Front of a mains-powered microplate heat sealer: it frames the motor-driven drawer and holds the controls. x is from the centre line, y from the machine's front, z from the bench.

- Drawer front, 146.8 mm wide, z 130.6 to 211.4, shuts with its back edge at y 35
- With the drawer out, a guard stands behind the opening at y 42
- Cover: outer faces x ±85 and z 326, enters nearly 8 mm past the rear edge at y 52, against 1.5 mm foam
- Frame brackets: M3 at x ±62, z 42 and 245, faces at y 29
- Control panel leans back 10° from y 9.1, z 214.2; v runs up it. Keys 13.5 mm at x ±39.5, v 23; knob shaft at x 0, v 23; window pane 75 x 40 x 1.5 mm at v 68.5; 0.3 mm overlay on the panel
- Circuit board 11.5 mm behind the panel, screwed square to it at (±20, 18) and (±47, 90)
- Key force 2.6 N, knob 4 N
- 70 % ethanol; 1,000 a year

A leaning panel, a framed opening and eight fixing points in one piece call for a moulding, and 1,000 a year can carry one mould. The ABS is V0 grade because mains parts and a heater lie behind it.

The wall is 3 mm and the sides have 1° of draft. The front is bowed to a 600 mm radius. The drawer's opening is 148 x 82 mm at its back and widens by 0.6° toward the front, with about 0.6 mm around the back edge of the shut drawer front. Its 2.5 mm collar ends at y 40, 2 mm ahead of the guard.

The bracket bosses are cored for M3 inserts, which spares the face solid lumps. Their walls are still 2.6 mm thick at the root, where the usual limit against sink marks is 60 % of the face, or 1.8 mm. The overlay hides the upper two, but the lower two would show at z 42. Before the mould is cut, the cores of those two must go 1 mm into the face, with a groove 1 mm deep round each boss. Window and key openings follow the mould's draw, so the leaning panel needs no slides. The board's screws must stand square to the panel, so their bosses are moulded solid and drilled 2.3 mm afterwards. The overlay, in a 0.5 mm recess, hides their sink marks.

CAD program (FreeCAD, mm):

```python
"""Bezel."""

import math

import FreeCAD as App
import Part
from FreeCAD import Vector


def grid(xs, ys):
    return [(x, y) for x in xs for y in ys]


def pair(x, about=(0, 0)):
    return [(about[0] - x, about[1]), (about[0] + x, about[1])]


WIDTH = 178
HEIGHT = 330
BEZEL_Y, WALL, DRAFT, CORNER_R, EDGE_R = 52, 3, 1, 16, 5
SKIRT_Z, CHIN = 10, 4.5
BOW_R, BOW_Z, LEAN = 600, 110, 10
MOUTH_W, MOUTH_Z0, MOUTH_Z1, MOUTH_R, MOUTH_Y, MOUTH_DRAFT = 148, 130, 212, 10, 40, 0.6
BOSS_X, BOSS_Y, BOSS_ZS = 62, 29, (42, 245)
FORWARD = App.Rotation(Vector(1, 0, 0), 90)  # turns z to the front and y up
FRONT = App.Placement(Vector(0, 0, 0), FORWARD)
PANEL = App.Placement(
    Vector(0, BOW_R * (1 - math.cos(math.radians(LEAN))), BOW_Z + BOW_R * math.sin(math.radians(LEAN))),
    App.Rotation(Vector(1, 0, 0), 90 - LEAN),
)
OVERLAY_H = 102
OVERLAY_R = 12
RECESS = 0.5
WINDOW_W, WINDOW_H, WINDOW_V, WINDOW_T, WINDOW_LAP = 71, 36, 68.5, 1.5, 2
KEY_V = 23
KEY_X = 39.5
KEY_D = 13.5
KEYS = pair(KEY_X, (0, KEY_V))
PANEL_PCB_DEPTH = 11.5
PANEL_BOSSES, PILOT = pair(20, (0, KEY_V - 5)) + pair(47, (0, 90)), (2.3, 8.6)
CENTRE = [(0, 0)]


def rod(d, z0, z1, at, on):
    return [Part.makeCylinder(d / 2, z1 - z0, Vector(x, y, z0)).transformed(on.toMatrix()) for x, y in at]


def cone(d0, d1, z0, z1, at, on):
    return [Part.makeCone(d0 / 2, d1 / 2, z1 - z0, Vector(x, y, z0)).transformed(on.toMatrix()) for x, y in at]


def rectangle(width, y0, y1, r0, r1, z):
    """A rectangle about the y axis, with radius r0 at its lower corners and r1 at its upper ones."""
    x = width / 2
    corners = [(Vector(x, y0, z), r0), (Vector(x, y1, z), r1), (Vector(-x, y1, z), r1), (Vector(-x, y0, z), r0)]
    bends = []
    for i, (corner, r) in enumerate(corners):
        back = (corners[i - 1][0] - corner).normalize() * r
        ahead = (corners[(i + 1) % 4][0] - corner).normalize() * r
        bends.append((r, corner + back, corner + (back + ahead) * (1 - math.sqrt(0.5)), corner + ahead))
    edges = []
    for i, (r, start, middle, end) in enumerate(bends):
        if r > 0:
            edges.append(Part.Arc(start, middle, end).toShape())
        edges.append(Part.LineSegment(end, bends[(i + 1) % 4][1]).toShape())
    return Part.Wire(edges)


def behind_face(inset):
    """All that lies behind the bowed, leaning front."""
    def bow(angle):
        a, r = math.radians(angle), BOW_R - inset
        return Vector(-WIDTH, BOW_R + r * math.cos(a), BOW_Z + r * math.sin(a))

    top, bottom = bow(180 - LEAN), bow(180 + 1.3 * LEAN)
    lean = top + Vector(0, math.sin(math.radians(LEAN)), math.cos(math.radians(LEAN))) * 140
    arc = Part.Arc(bottom, bow(180 + 0.15 * LEAN), top).toShape()
    rest = Part.makePolygon([top, lean, Vector(-WIDTH, 100, lean.z), Vector(-WIDTH, 100, bottom.z), bottom])
    return Part.Face(Part.Wire([arc] + rest.Edges)).extrude(Vector(2 * WIDTH, 0, 0))


def rim(inset, draft, z):
    """The bezel's outline, drawn in by the draft."""
    x, z0, z1 = WIDTH / 2 - inset, SKIRT_Z - 1 + inset, HEIGHT - inset
    chin_r = (x**2 + CHIN**2) / (2 * CHIN)
    chin_y = z0 - CHIN + chin_r
    x, y1, r, chin_r = x - draft, z1 - draft, CORNER_R - inset - draft, chin_r - draft
    y0 = chin_y - math.sqrt(chin_r**2 - x**2)
    k = r * (1 - math.sqrt(0.5))
    return Part.Wire([
        Part.LineSegment(Vector(x, y0, z), Vector(x, y1 - r, z)).toShape(),
        Part.Arc(Vector(x, y1 - r, z), Vector(x - k, y1 - k, z), Vector(x - r, y1, z)).toShape(),
        Part.LineSegment(Vector(x - r, y1, z), Vector(r - x, y1, z)).toShape(),
        Part.Arc(Vector(r - x, y1, z), Vector(k - x, y1 - k, z), Vector(-x, y1 - r, z)).toShape(),
        Part.LineSegment(Vector(-x, y1 - r, z), Vector(-x, y0, z)).toShape(),
        Part.Arc(Vector(-x, y0, z), Vector(0, chin_y - chin_r, z), Vector(x, y0, z)).toShape(),
    ])


def bezel_body(inset):
    draft = (BEZEL_Y + 5) * math.tan(math.radians(DRAFT))
    body = Part.makeLoft([rim(inset, 0, -BEZEL_Y), rim(inset, draft, 5)], True, True)
    body = body.transformed(FRONT.toMatrix()).common(behind_face(inset))
    # the front's outer edges, without the line across it where the bow meets the lean
    edges = [
        e for e in body.Edges
        if e.BoundBox.YMax < BEZEL_Y - 5
        and e.CenterOfMass.z > 2 * SKIRT_Z
        and e.BoundBox.XLength < WIDTH - CORNER_R
    ]
    return body.makeFillet(EDGE_R - inset, edges)


def mouth(grow):
    """The drawer's opening, widening toward the front."""
    widening = (MOUTH_Y + 5) * math.tan(math.radians(MOUTH_DRAFT))
    outlines = [mouth_outline(grow, -MOUTH_Y), mouth_outline(grow + widening, 5)]
    return Part.makeLoft(outlines, True, True).transformed(FRONT.toMatrix())


def mouth_outline(grow, z):
    return rectangle(MOUTH_W + 2 * grow, MOUTH_Z0 - grow, MOUTH_Z1 + grow, MOUTH_R + grow, 0, z)


def insert_bosses(at, y):
    """Cored bosses for M3 inserts, from their ends at y to the front."""
    on = App.Placement(Vector(0, y, 0), FORWARD)
    bosses = Part.makeCompound(cone(8, 8 + 0.022 * y, 0, y, at, on))
    return bosses.cut(rod(4, 0, 6, at, on)).cut(cone(3.8, 3.8 - 0.022 * y, 6, y, at, on))


def panel_cut(outline, front, back=0):
    """An outline on the panel, swept level to the front and back."""
    face = Part.Face(outline).transformed(PANEL.toMatrix())
    return face.translated(Vector(0, back, 0)).extrude(Vector(0, -front - back, 0))


def bezel_moulding():
    bosses = [insert_bosses(grid((-BOSS_X, BOSS_X), BOSS_ZS), BOSS_Y)]
    for x, y in PANEL_BOSSES:  # solid, to be drilled square to the panel; the overlay hides their sinks
        end = PANEL.multVec(Vector(x, y, -PANEL_PCB_DEPTH))
        bosses += cone(6.4, 6.7, -1, PANEL_PCB_DEPTH, CENTRE, App.Placement(end + Vector(0, 0, 0.7), FORWARD))
    inside = mouth(WALL - 0.5).fuse(bosses)
    inside = inside.cut(rod(9, -PANEL_PCB_DEPTH - 2, -PANEL_PCB_DEPTH, PANEL_BOSSES, PANEL))
    inside = inside.common(bezel_body(WALL / 2))

    p = bezel_body(0).cut(bezel_body(WALL))
    p = p.fuse(inside).removeSplitter()
    p = p.cut(mouth(0))
    p = p.cut(panel_cut(rectangle(MOUTH_W, -3, OVERLAY_H, 0, OVERLAY_R, -RECESS), 2))

    w, h = WINDOW_W + 2 * WINDOW_LAP + 0.6, WINDOW_H + 2 * WINDOW_LAP + 1
    p = p.cut(panel_cut(rectangle(w, WINDOW_V - h / 2, WINDOW_V + h / 2, 2, 2, -RECESS - WINDOW_T), 3))

    z = -(WALL + RECESS) / 2
    w, h = WINDOW_W + 1, WINDOW_H + 1
    openings = [rectangle(w, WINDOW_V - h / 2, WINDOW_V + h / 2, 1.5, 1.5, z)]
    for x, y in KEYS + [(0, KEY_V)]:
        openings.append(Part.Wire([Part.makeCircle(KEY_D / 2 + 0.4, Vector(x, y, z))]))
    return p.cut([panel_cut(opening, WALL, WALL) for opening in openings])


p = bezel_moulding()
p = p.cut(rod(PILOT[0], -PANEL_PCB_DEPTH, PILOT[1] - PANEL_PCB_DEPTH, PANEL_BOSSES, PANEL))

result = p.removeSplitter()
Part.show(result)
```
